The outside of each mower wheel needs a cover that hides the hub and clamps a coloured trim ring. It turns with the wheel, in sun, rain and grit, and gets knocked against kerbs.

All z values are in mm, outward from the wheel's inner plane:

- The wheel's web has its outer face at z 17. Five 2.9 mm screws come through it from behind, evenly spaced at radius 50, and reach z 23.5.
- The trim ring has an opening of 140.2. Its inner lip, from radius 65 to 70, has its top at z 29.3.
- The wheel's rim ends at z 41.
- A round cap, 31.5 in diameter, closes the middle. It rests at z 31.3, and two catches hook under an edge at z 29.3, through a 27.5 opening.
- The axle nut, 13 across flats, must be reached with the cap off.

Two per mower, 40,000 a year.

The cover carries no drive load, so weathering and knocks set the material: ASA, injection moulded with a 2.2 mm wall.

Its edge sits on the ring's lip at z 29.3, with a radius of 69.8 mm in the 70.1 mm opening. Five bosses reach down toward the web and end at z 17.3, 0.3 mm short of it. Tightening the screws from behind pulls the edge onto the lip, so that the ring needs no screws of its own and none show outside. Bosses that ran down to z 17 would meet the web just as the edge meets the lip, with no gap left to draw up, so the screws would clamp the bosses and the ring could rattle. The screws reach 6.2 mm into the shorter bosses.

The face rises as a shallow cone to z 39.4, which is 1.6 mm inside the rim, so a flat kerb meets the wheel first. Five pockets make it look like a spoked wheel. The bosses stand under the spokes between them, where there is height for a deep screw hole.

In the middle a collar holds the cap. Its ledge is 2 mm thick, from z 29.3 to 31.3, and leaves about 27.5 mm open for the catches and a socket on the nut.

The part in FreeCAD (millimetres):

```python
"""Wheel face."""

import math
import FreeCAD as App
import Part
from FreeCAD import Vector

THIN = 2.2
SMALL_PILOT = 2.3
SMALL_BOSS = 6.6
FACE_R = 70
FACE_SEAT = 29.3
FACE_TOP = 39.4
POCKETS = 5
CAP_D = 31.5
FACE_CREASES = [(FACE_R - 0.3, 33.8), (45, 36.6), (36, FACE_TOP)]  # radius, height
POCKET = [(30, 4), (33, 11), (42, 17), (76, 25)]  # radius, half width
WEB_TO = 17
FACE_SCREW_R = 50
DRAW_UP = 0.3  # from boss to web, so that the screws pull the edge onto the ring's lip


def slope(degrees):
    return math.tan(math.radians(degrees))


def round_about(radius, count, start=0.0):
    return [(radius * math.cos(a), radius * math.sin(a)) for a in (math.radians(start + 360 * k / count) for k in range(count))]


def contour(points, z, inset=0.0):
    """A closed outline at height z, moved inward by inset."""
    points = [Vector(x, y, z) for x, y in points]
    corners = []
    for a, p, b in zip(points[-1:] + points, points, points[1:] + points[:1]):
        u, v = (p - a).normalize(), (b - p).normalize()
        corners.append(p + Vector(0, 0, 1).cross(u + v) * (inset / (1 + u.dot(v))))
    return Part.makePolygon(corners + corners[:1])


def prism(points, start, end, draft=0.0, inset=0.0):
    """An outline drawn from one height to another, up or down, narrowing by its draft."""
    return Part.makeLoft([contour(points, start, inset), contour(points, end, inset + abs(end - start) * slope(draft))], True, True)


def turned(profile):
    """A profile of (radius, height) turned about the z axis."""
    points = [Vector(r, 0, z) for r, z in profile]
    return Part.Face(Part.makePolygon(points + points[:1])).revolve(Vector(0, 0, 0), Vector(0, 0, 1), 360)


def peg(d, start, end, at=(0, 0), draft=0.0):
    """A round boss, pin or hole along z: d at its start, narrower by its draft toward its end (wider, if that is negative)."""
    length = abs(end - start)
    return Part.makeCone(d / 2, d / 2 - length * slope(draft), length, Vector(at[0], at[1], start), Vector(0, 0, end - start))


def pilot(d, mouth, end, at):
    """A cored hole for a thread-forming screw: d across at a third of its depth, with draft."""
    return peg(d + 2 / 3 * abs(end - mouth) * slope(0.7), mouth, end, at, 0.7)


def face_form(wall=0.0):
    cone = turned([(0, FACE_SEAT - bool(wall)), (FACE_R - 0.2 - wall, FACE_SEAT - bool(wall)), *((min(r, FACE_R - 0.3 - wall), z - wall) for r, z in FACE_CREASES), (0, FACE_TOP - wall)])
    pocket = prism([(r, -w) for r, w in POCKET] + [(r, w) for r, w in reversed(POCKET)], FACE_SEAT + THIN - wall * 1.6, FACE_TOP + 1, -22, 2.4 - wall * 0.45)
    return cone.cut([pocket.rotated(Vector(0, 0, 0), Vector(0, 0, 1), 360 * k / POCKETS) for k in range(POCKETS)])


screws = round_about(FACE_SCREW_R, POCKETS, 180 / POCKETS)
face = face_form().cut(face_form(THIN))
face = face.multiFuse([peg(CAP_D + 4.4, FACE_TOP - 1, FACE_SEAT, draft=1)] + [peg(SMALL_BOSS, WEB_TO + DRAW_UP, 35, p, -0.6) for p in screws])
face = face.cut(turned([(0, FACE_SEAT - 1), (CAP_D / 2 - 2, FACE_SEAT - 1), (CAP_D / 2 - 1.8, FACE_SEAT + 2), (CAP_D / 2 + 0.15, FACE_SEAT + 2), (CAP_D / 2 + 0.25, FACE_TOP - 1.1),
                        (CAP_D / 2 + 1.4, FACE_TOP + 0.4), (0, FACE_TOP + 0.4)]))
face = face.cut([pilot(SMALL_PILOT, WEB_TO - 1, 33.4, p) for p in screws])

result = face.removeSplitter()
Part.show(result)
```
